An air cylinder lies beside the sliding carriage of a cassette station and has to move it 100 mm each way, pushing with 80 N and pulling with 69 N. Its rod ends in a floating joint with an M6 stud 10 mm long, on an axis parallel to the travel, 26 mm outside the carriage's edge and 9 mm below its flat underside; the part wanted joins that stud to the carriage, an 8 mm aluminium plate that can be reached only from below. A fixed wall stands 26 mm beyond the stud's axis, the place is a cleanroom, and the yearly need is 100.

The cylinder pulls off to one side, so the joint to the carriage has to resist turning as well as the push.

A plain milled aluminium block, 64 × 12 × 18 mm, does this. It reaches 28 mm under the carriage and is held by two M4 screws from below, 14 mm apart. Their middle is 41 mm from the stud, so turning puts 80 N × 41 mm / 14 mm = 234 N on each.

The block is 18 mm high because the stud's axis lies 9 mm under the carriage, and this centres the thread in the height. At 12 mm thick it takes the whole 10 mm stud. Bending is slight: at the outer screw hole, 80 N × 34 mm / 409 mm³ = 7 MPa.

The outer end stops 10 mm past the stud, which leaves 16 mm to the wall.

The model, in FreeCAD:

```python
"""Drive lug."""

import FreeCAD as App
import Part
from FreeCAD import Vector

UP = Vector(0, 0, 1)
BACK = Vector(1, 0, 0)
CLEAR = {3: 3.4, 4: 4.5, 5: 5.5, 6: 6.6, 8: 9}  # clearance holes to ISO 273
SLIDE_Y = -112
LUG_T = 12
LUG_H = 18
LUG_Y = (-122, -58)
LUG_HOLES = (-64, -78)


def holes(points, way, d, depth):
    return [Part.makeCylinder(d / 2, depth, Vector(*p), way) for p in points]


lug = Part.makeBox(LUG_T, LUG_Y[1] - LUG_Y[0], LUG_H,
                   Vector(-LUG_T / 2, LUG_Y[0] - SLIDE_Y, -LUG_H / 2))
lug = lug.cut(holes([(-LUG_T / 2, 0, 0)], BACK, 6, LUG_T))
lug = lug.cut(holes([(0, y - SLIDE_Y, -LUG_H / 2) for y in LUG_HOLES], UP, CLEAR[4], LUG_H))

result = lug
Part.show(result)
```
